A troweling robot's deck is a shallow steel tray above spinning trowel rotors. Rain and wash water leave it through round holes, and the rotors throw slurry up at the same holes. This part shields one hole from below.

- Deck: 3 mm mild steel, painted after fabrication. Datum is its underside at the hole's centre.
- Hole: 10 mm diameter.
- Flat deck round the hole: at least 51 x 45 mm, with one corner cut off at 45 degrees, 11 mm each way.
- Depth: stay within 30 mm of the deck, clear of the leaning rotor.
- Water must run out freely, and grit must not collect.
- Slurry thrown up steeply must not reach the hole.
- No load beyond splash and hosing.
- 1000 a year.

The hole needs a roof against splash from below that still lets water out sideways. A channel with open ends does both. I bend it from 1.9 mm S235, which welds to the deck and is painted with it.

It is 30 mm wide, 40 long and 12 deep, so it fits the flat round the hole and uses less than half the depth allowed. Inside, 10.1 mm stays open under the deck. Each open end is about 26 x 10 mm, over three times the hole's 79 mm², so the hole and not the baffle limits the flow, and grit can wash through.

The ends reach 15 mm past the hole's edge. A drop must come in flatter than atan(10.1 / 15) = 34 degrees to hit the hole directly. Two equal bends and a plain rectangular blank are all it takes.

The part in build123d (millimetres):

```python
"""Drain baffle. Open-ended channel welded under a drain: water runs out, and splash thrown up steeply can't hit the hole directly"""

from math import radians, tan
from build123d import *

SKIN_T = 1.9
BAFFLE_SIZE = (30, 40, 12)


def folded(panels, bends, t, r):
    """A piece of sheet t thick. Panels: its flat faces on one side, anticlockwise as seen from there; bends: pairs of panels that meet, inside radius r."""
    panels = [[Vector(p) for p in panel] for panel in panels]
    normals = [sum((a.cross(b) for a, b in zip(p, p[1:] + p[:1])), Vector()).normalized() for p in panels]
    flats, lines = list(panels), []
    for i, j in bends:
        along = normals[i].cross(normals[j]).normalized()
        root = min(panels[j], key=lambda p: abs((p - panels[i][0]).dot(normals[i])))
        convex = sum((p - root).dot(normals[i]) for p in panels[j]) < 0
        angle = normals[i].get_angle(normals[j])
        setback = (r + t * convex) * tan(radians(angle / 2))
        inward = {i: normals[i].cross(along) * (1 if convex else -1), j: normals[j].cross(along) * (-1 if convex else 1)}
        for k, way in inward.items():
            reach = [(p, (p - root).dot(way) - setback) for p in flats[k]]
            flats[k] = []
            for (a, da), (b, db) in zip(reach, reach[1:] + reach[:1]):
                flats[k] += [a] * (da >= 0) + ([a + (b - a) * (da / (da - db))] if da * db < 0 else [])
        lines.append((i, root, along, inward, setback, convex, angle))
    solids = [Solid.extrude(Face(Wire.make_polygon(flat)), -t * n) for flat, n in zip(flats, normals)]
    for i, root, along, inward, setback, convex, angle in lines:
        spans = [[(p - root).dot(along) for p in flats[k] if abs((p - root).dot(way) - setback) < 1e-4] for k, way in inward.items()]
        a, b = (root + inward[i] * setback + along * s for s in (max(map(min, spans)), min(map(max, spans))))
        edge = Face(Wire.make_polygon([a, b, b - normals[i] * t, a - normals[i] * t]))
        solids.append(Solid.revolve(edge, angle, Axis(a + normals[i] * (-r - t if convex else r), along)))
    return solids[0].fuse(*solids[1:]).clean()


def section(profile, y0, y1, t, r):
    """Sheet bent to a profile of (x, z), lying to the right of it, from y0 to y1."""
    panels = [[(xa, y0, za), (xb, y0, zb), (xb, y1, zb), (xa, y1, za)] for (xa, za), (xb, zb) in zip(profile, profile[1:])]
    return folded(panels, [(k, k + 1) for k in range(len(panels) - 1)], t, r)


def piece(shape):
    """A shape as a piece of its own, built in place."""
    with BuildPart() as built:
        add(shape)
    return built.part


w, length, h = BAFFLE_SIZE

result = piece(section([(w / 2, 0), (w / 2, -h), (-w / 2, -h), (-w / 2, 0)], -length / 2, length / 2, SKIN_T, SKIN_T))
```
